Design the short shaft that takes the flange drive from a belt pulley to a bevel pinion in a robot's wrist. All levels are along its axis from the wrist centre.

| Neighbour | Level, mm | Size |
|---|---|---|
| Pinion | 36 to 46 | 12 mm bore, keyway for a 4 × 4 × 8 key |
| Ball bearings | 46 to 52, 68 to 74 | 12 mm bore |
| Loose spacer between them | 52 to 68 | |
| Seal lip | 78 | for 15 mm |
| Pulley | 86 to 106 | 8 mm bore, set screw at 101 |
| Cover | 110 | |

Peak torque is 1.2 N m. Belt pull, with pretension, is up to 150 N at 92.5. The shaft turns both ways at up to about 2,900 rev/min, with grease on the pinion's side of the seal. The outer bearing, the shaft and then the seal go in from the pulley's end; the spacer, the inner bearing and the pinion go in from the other. The pinion must not shift along the axis, or the teeth lose their mesh. Plan on 400 a year.

One shoulder can locate everything. A 15 mm collar from 74 to 83.25 stops the outer bearing, and its outside is also the seal's land. Pinion, bearings and spacer stack against it on a plain 12 mm length, drawn up by an M5 screw in the shaft's end. The screw's 8.5 mm head would drop into the pinion's bore, so it bears on a washer 16 mm across and 3 mm thick. The shaft ends at 36.5, 0.5 mm inside the pinion, so the screw clamps the stack and not the shaft.

The pulley's end is 7.98 mm. Belt pull at 6.5 mm from the step gives 150 × 6.5 = 975 N mm, or about 20 MPa in bending, with 12 MPa in torsion. C45 is ample, and it can be hardened where the lip runs.

The shaft is turned from both ends. A key seat 2.4 mm deep drives the pinion. A flat from 97 to the end takes the pulley's set screw without a burr that would lock the pulley on. The seal's land is induction hardened and ground. The collar's outer edge has a 20° lead-in to open the lip, 1 mm deep and 2.75 mm long, from 83.25 to 86. A 45° chamfer of the same depth would be only 1 mm long, but it is too steep for a seal that goes on lip first: it can nick the lip or fold it back. The full 15 mm still runs 5.25 mm past the lip.

CAD program (build123d, mm):

```python
"""Bevel shaft."""

import math
from typing import NamedTuple
from build123d import *

X, Y, Z = Vector(1, 0, 0), Vector(0, 1, 0), Vector(0, 0, 1)


def both(size, middle=0):
    return middle - size, middle + size


class Holes(NamedTuple):
    way: Vector
    level: float
    spots: list
    d: float
    depth: float
    kind: str = "clear"  # clear (through), blind, tapped, tapped through, reamed
    head: tuple = ()  # counterbore: diameter, depth
    sink: float = 0  # diameter of a 90 degree countersink
    fine: float = 0  # pitch, if not coarse
    point: float = 140  # of the drill


class Flat(NamedTuple):
    way: Vector
    level: float
    us: tuple
    vs: tuple
    depth: float
    r: float = 0


PITCH = {3: 0.5, 4: 0.7, 5: 0.8, 6: 1, 8: 1.25, 10: 1.5, 12: 1.75}
LEAD = 0.5
SLIP = 0.04
SHAFT_FLAT = 3.5
SET_SCREW_AT = 15


def key_top(shaft, key):
    return shaft / 2 + 0.4 * key  # DIN 6885


PULLEY_FROM = 86
BEVEL_BACK = 46
LIP_LEAD = (1, 2.75)  # 20 degree lead-in for the seal's lip: depth, length
SHAFT_BEARING, SHAFT_BEARINGS_AT, SHAFT_SEAL, SHAFT_XS, SHAFT_END, SHAFT_KEY = (12, 24, 6), (BEVEL_BACK, 68), (15, 26, 7), (36.5, 106), 8, (4, 8)
SHAFT_END_THREAD = Holes(-Z, SHAFT_XS[0], [(0, 0)], 5, 12, "tapped")
SHAFT_KEY_SEAT = Flat(X, key_top(SHAFT_BEARING[0], SHAFT_KEY[0]) - SHAFT_KEY[0], both(SHAFT_KEY[0] / 2), (SHAFT_XS[0] + 1, SHAFT_XS[0] + 1 + SHAFT_KEY[1]), SHAFT_KEY[0], SHAFT_KEY[0] / 2)
SHAFT_SET_FLAT = Flat(X, SHAFT_FLAT, both(8), (PULLEY_FROM + SET_SCREW_AT - 4, SHAFT_XS[1] + 4), 1)


def point(way, level, spot):
    u, v = spot
    return Vector(level, u, v) if way.X else Vector(u, level, v) if way.Y else Vector(u, v, level)


def plane(way, level=0, spot=(0, 0)):
    return Plane(point(way, level, spot), x_dir=Y if way.X else X, z_dir=way)


def laid(face, way, level):
    """An outline of (u, v) set at that level, looking along way."""
    face = (Plane.YZ.offset(level) if way.X else Plane.XZ.offset(-level) if way.Y else Plane.XY.offset(level)) * face
    return face if face.normal_at().dot(way) > 0 else -face


def turn(profile, axis=Z, at=(0, 0), mode=Mode.ADD):
    """Revolves a half section of (radius, level) or (radius, level, corner radius)."""
    base = plane(axis, 0, at)
    return revolve(Plane(base.origin, x_dir=base.x_dir, z_dir=base.x_dir.cross(axis)) * rounded(profile), Axis(base.origin, axis), mode=mode)


def rounded(corners):
    """A polygon of (u, v) or (u, v, corner radius)."""
    edges, ends = [], []
    for a, b, c in zip(corners[-1:] + corners[:-1], corners, corners[1:] + corners[:1]):
        p, r = Vector(*b[:2]), b[2] if len(b) > 2 else 0
        back, on = (Vector(*a[:2]) - p).normalized(), (Vector(*c[:2]) - p).normalized()
        half = math.radians(back.get_angle(on)) / 2
        ends.append((p + back * r / math.tan(half), p + on * r / math.tan(half)))
        if r:
            edges.append(Edge.make_three_point_arc(ends[-1][0], p + (back + on).normalized() * (r / math.sin(half) - r), ends[-1][1]))
    edges += [Edge.make_line(a[1], b[0]) for a, b in zip(ends, ends[1:] + ends[:1]) if (a[1] - b[0]).length > 1e-6]
    return upright(edges)


def upright(edges):
    face = Face(Wire(edges))
    return face if face.normal_at().Z > 0 else -face


def oblong(us, vs, r=0):
    return rounded([(us[0], vs[0], r), (us[1], vs[0], r), (us[1], vs[1], r), (us[0], vs[1], r)])


def pitch_of(holes):
    return holes.fine or PITCH.get(holes.d, 0)


def drill_depth(holes):
    """Of the full diameter: a tap has three pitches of hole under its tip."""
    return holes.depth + {"tapped": 3 * pitch_of(holes), "reamed": 2}.get(holes.kind, 0)


def drill_size(holes):
    return round(holes.d - (pitch_of(holes) if holes.kind.startswith("tapped") else 0.2 * (holes.kind == "reamed")) + 0.001, 1)


def drill(*patterns):
    for holes in patterns:
        r, core, deep = holes.d / 2, drill_size(holes) / 2, drill_depth(holes)
        mouth = [(r, 0)]
        if holes.head:
            mouth = [(holes.head[0] / 2, 0), (holes.head[0] / 2, -holes.head[1]), (r, -holes.head[1])]
        if holes.sink:
            mouth = [(holes.sink / 2, 0), (r, r - holes.sink / 2)]
        end = [(core, -holes.depth), (core, -deep)] if deep > holes.depth else []
        tip = 0 if holes.kind in ("clear", "tapped through") else core / math.tan(math.radians(holes.point / 2))
        bit = Solid.revolve(Plane.XZ * rounded([(0, 0), *mouth, (r, -holes.depth), *end, (0, -deep - tip)]), 360, Axis.Z)
        add([plane(holes.way, holes.level, spot) * bit for spot in holes.spots], mode=Mode.SUBTRACT)


def mill(*flats):
    for flat in flats:
        extrude(laid(oblong(flat.us, flat.vs, flat.r), flat.way, flat.level), flat.depth, mode=Mode.SUBTRACT)


def bevel_shaft_section():
    (start, end), r, collar, tail = SHAFT_XS, SHAFT_BEARING[0] / 2, SHAFT_SEAL[0] / 2, (SHAFT_END - SLIP / 2) / 2
    shoulder = SHAFT_BEARINGS_AT[1] + SHAFT_BEARING[2]
    return [(0, start), (r - LEAD, start), (r, start + LEAD), (r, shoulder), (collar, shoulder), (collar, PULLEY_FROM - LIP_LEAD[1]), (collar - LIP_LEAD[0], PULLEY_FROM), (tail, PULLEY_FROM), (tail, end - LEAD), (tail - LEAD, end), (0, end)]


with BuildPart() as shaft:
    turn(bevel_shaft_section())
    drill(SHAFT_END_THREAD)
    mill(SHAFT_KEY_SEAT, SHAFT_SET_FLAT)

result = shaft.part
```
